- Covers the hatch through which a robot's waist motor is fitted and its belt is tensioned.
- Spilled drinks run over it from a bar counter above, and must stay out.
- Datum: the middle of four M4 threads at x ±38, y ±52.5; the threads are 7 mm deep.
- Hatch: x −46 to 51, y ±47.
- The milled seat around it ends at x −58, x 54 and y ±57.5, with rear corners of radius 10. A raised boss stands just beyond its front edge.
- The joint is bedded in liquid gasket.
- No load but a hand leaning on it. 400 a year.

A flat lid without any forming does the job: 1.9 mm DC01 sheet, laser cut and zinc plated. M4 × 8 screws then enter the threads by about 6 mm and do not reach the bottom.

The lid is 109 × 114 mm with corners of 10 mm. It uses nearly the whole seat, since overlap is what keeps spills out. At the sides and rear it laps the hatch by 10 mm. In front the boss leaves room for only about 2 mm, so the bead of gasket must be laid with care there. This is the joint's weak place.

Four 4.5 mm holes sit outside the hatch, over solid metal, so no screw opens a way into the base.

CAD program (CadQuery, mm):

```python
"""Base lid. The origin lies on the robot's waist axis, so the brief's datum, the middle of the four holes, is at x = -184, y = 0. The underside is at z = 0."""

import math
import cadquery as cq

CLEARANCE = {3: 3.4, 4: 4.5, 5: 5.5, 6: 6.6, 10: 11}
BELT_PITCH = 5
DRIVEN_TEETH = 36
DRIVER_TEETH = 36
BELT_LENGTH = 520
BASE_REAR = -242
LID_SHEET = 1.9


def centres(driven, driver, length):
    """The distance between the pulleys at which the stock belt is taut."""
    a, b = (BELT_PITCH * teeth for teeth in (driven, driver))
    free = length - (a + b) / 2
    return (free + math.sqrt(free ** 2 - 2 * ((a - b) / math.pi) ** 2)) / 4


def rounded_box(x0, x1, y0, y1, r, thick):
    return (
        cq.Workplane("XY")
        .center((x0 + x1) / 2, (y0 + y1) / 2)
        .rect(x1 - x0, y1 - y0)
        .extrude(thick)
        .edges("|Z")
        .fillet(r)
    )


MOTOR_1 = (-centres(DRIVEN_TEETH, DRIVER_TEETH, BELT_LENGTH), 0)
LID = rounded_box(BASE_REAR + 2, MOTOR_1[0] + 39, -57, 57, 10, LID_SHEET)
LID_SCREWS = [(x, y) for x in (BASE_REAR + 20, MOTOR_1[0] + 24) for y in (-52.5, 52.5)]

result = (
    LID.faces(">Z")
    .workplane(origin=(0, 0, 0))
    .pushPoints(LID_SCREWS)
    .hole(CLEARANCE[4])
)
```
